- Last intermediate gear of a steering servo. It drives the output wheel.
- Runs on a fixed 1.515 mm steel pin. Height 0 is the top of the faster gear it stands on; the cover's thrust face is at 5.55 mm.
- Output wheel, 11 mm to one side: 42 teeth, module 0.4, shift -0.4, from 0.35 to 3.35 mm high, 17.3 mm across. Above it, its shaft has a 6.8 mm collar that ends at 5.6 mm.
- Driving pinion, 9 mm to the other side: 12 teeth, module 0.3, shift +0.4, from 3.15 to 5.3 mm high. The reduction there is 4:1.
- On the driving pinion's axis, a 14.8 mm wheel ends at height 0, and a 9.6 mm step ends at 3.15 mm.
- Stall loads: 70 N at the output wheel, 27 N at the driving pinion.
- 162 rpm free, in grease.
- Quantity: 100,000 a year.

Seventy newtons on a 3 mm face at module 0.4 is 58 MPa before the form factor, so both rows of teeth are steel, case-hardened.

The output wheel lies low and the driving pinion high, so this gear's own pinion faces down. It has 2 x 11 / 0.4 - 42 = 13 teeth, shifted out by 0.4 against undercut. Above it sits the 48-tooth wheel, 1.6 mm thick, which starts at 3.7 mm and so clears the output wheel by 0.35 mm.

The neighbour's 14.8 mm wheel comes within 1.6 mm of this axis. A 3 mm spacer, 0.35 mm high, lifts the pinion's teeth over it and is also the face the gear stands on.

The pinion ends against the larger wheel, where a hob could not run out, so the gear is metal injection moulded. Its bore comes out at 1.56 mm and is 5.3 mm long, the gear's whole height, to limit tilt on the pin.

The part in build123d (millimetres):

```python
"""Third gear."""

import math
from functools import cache
from build123d import *

DRAFT = 0.5
BOSS_DRAFT = 1
SMALL_LEAD = 0.2
EDGE = 0.1
WHEEL_GAP = 0.35  # between wheels that overlap, more than their end play
STAGES = [(0.3, 10, 50, 0.4, 1), (0.3, 12, 48, 0.4, 2.2), (0.3, 12, 48, 0.4, 1.6), (0.4, 13, 42, 0.4, 3)]
PRESSURE_ANGLE, BACKLASH = 20, 0.05  # the backlash comes off the wheels
THICKER = (0, 0.06, 0, 0)  # by stage, what the pinion's teeth gain and the wheel's lose: nothing in this gear's two, the last
FACES = [stage[-1] for stage in STAGES]
WHEEL_1_Z = 23.5  # undersides of the gears
WHEEL_2_Z = WHEEL_1_Z + FACES[0] + WHEEL_GAP
GEAR_3_Z = WHEEL_2_Z + FACES[1]
WHEEL_4_Z = GEAR_3_Z + WHEEL_GAP
WHEEL_3_Z = WHEEL_4_Z + FACES[3] + WHEEL_GAP
SPACER_D = 3
STEEL_GEAR_BORE = 1.56  # moulded at size, with play on the pin for its scatter


def lean(height, draft=DRAFT):
    return abs(height) * math.tan(math.radians(draft))


def polar(radius, angle):
    return radius * math.cos(angle), radius * math.sin(angle)


def turned(*points, x=0, y=0):
    """A round solid through (diameter, height) points, about an upright axis."""
    with BuildPart() as solid:
        with BuildSketch(Plane.XZ):
            Polygon((0, points[0][1]), *[(d / 2, z) for d, z in points if d], (0, points[-1][1]), align=None)
        revolve(axis=Axis.Z)
    return Pos(x, y) * solid.part


def boss(d, tip, root, x=0, y=0, draft=BOSS_DRAFT):
    """A drafted round boss or core pin, d across at its tip."""
    return turned((d, tip), (d + 2 * lean(tip - root, draft), root), x=x, y=y)


def bore(d, bottom, top, lead=SMALL_LEAD, x=0):
    """A bore with a lead-in at each end."""
    return turned((d + 2 * lead, bottom), (d, bottom + lead), (d, top - lead), (d + 2 * lead, top), x=x)


def tip_radius(stage, wheel):
    module, pinion_teeth, wheel_teeth, shift, _ = STAGES[stage]
    return module * (wheel_teeth / 2 + 1 - shift if wheel else pinion_teeth / 2 + 1 + shift)


def teeth(stage, wheel, toward, z=0):
    """Involute outline with round roots. A pinion points a tooth toward its mate, and a wheel a gap."""
    module, pinion_teeth, wheel_teeth, shift, _ = STAGES[stage]
    count, shift = (wheel_teeth, -shift) if wheel else (pinion_teeth, shift)
    alpha, pitch, step = math.radians(PRESSURE_ANGLE), module * count / 2, 2 * math.pi / count
    base, tip = pitch * math.cos(alpha), tip_radius(stage, wheel)
    root = tip - 2.25 * module
    form = max(base, root + 0.25 * module)
    thickness = module * (math.pi / 2 + 2 * shift * math.tan(alpha)) + (-BACKLASH - THICKER[stage] if wheel else THICKER[stage])

    def half_angle(radius):
        roll = math.acos(base / radius)
        return thickness / (2 * pitch) + math.tan(alpha) - alpha - math.tan(roll) + roll

    radii = [form + (tip - form) * k / 4 for k in range(5)]
    rising, falling = ([polar(r, side * half_angle(r)) for r in radii] for side in (-1, 1))
    with BuildLine() as tooth:
        Spline(*rising)
        ThreePointArc(rising[-1], (tip, 0), falling[-1])
        Spline(*falling[::-1])
        ThreePointArc(falling[0], polar(root, step / 2), polar(form, step - half_angle(form)))
    turns = [toward + (k + wheel / 2) * 360 / count for k in range(count)]
    return Plane.XY.offset(z) * Face(Wire([edge.rotate(Axis.Z, turn) for turn in turns for edge in tooth.edges()]))


@cache
def make_third_gear():
    """Its pinion faces down, and stands on the first gear by a spacer."""
    wheel = WHEEL_3_Z - GEAR_3_Z
    with BuildPart() as gear:
        add(boss(SPACER_D, 0, WHEEL_GAP))
        extrude(teeth(3, wheel=False, toward=0, z=WHEEL_GAP), wheel - WHEEL_GAP)
        extrude(teeth(2, wheel=True, toward=180, z=wheel), FACES[2])
        add(bore(STEEL_GEAR_BORE, 0, wheel + FACES[2], EDGE), mode=Mode.SUBTRACT)
    return gear.part


result = make_third_gear()
```
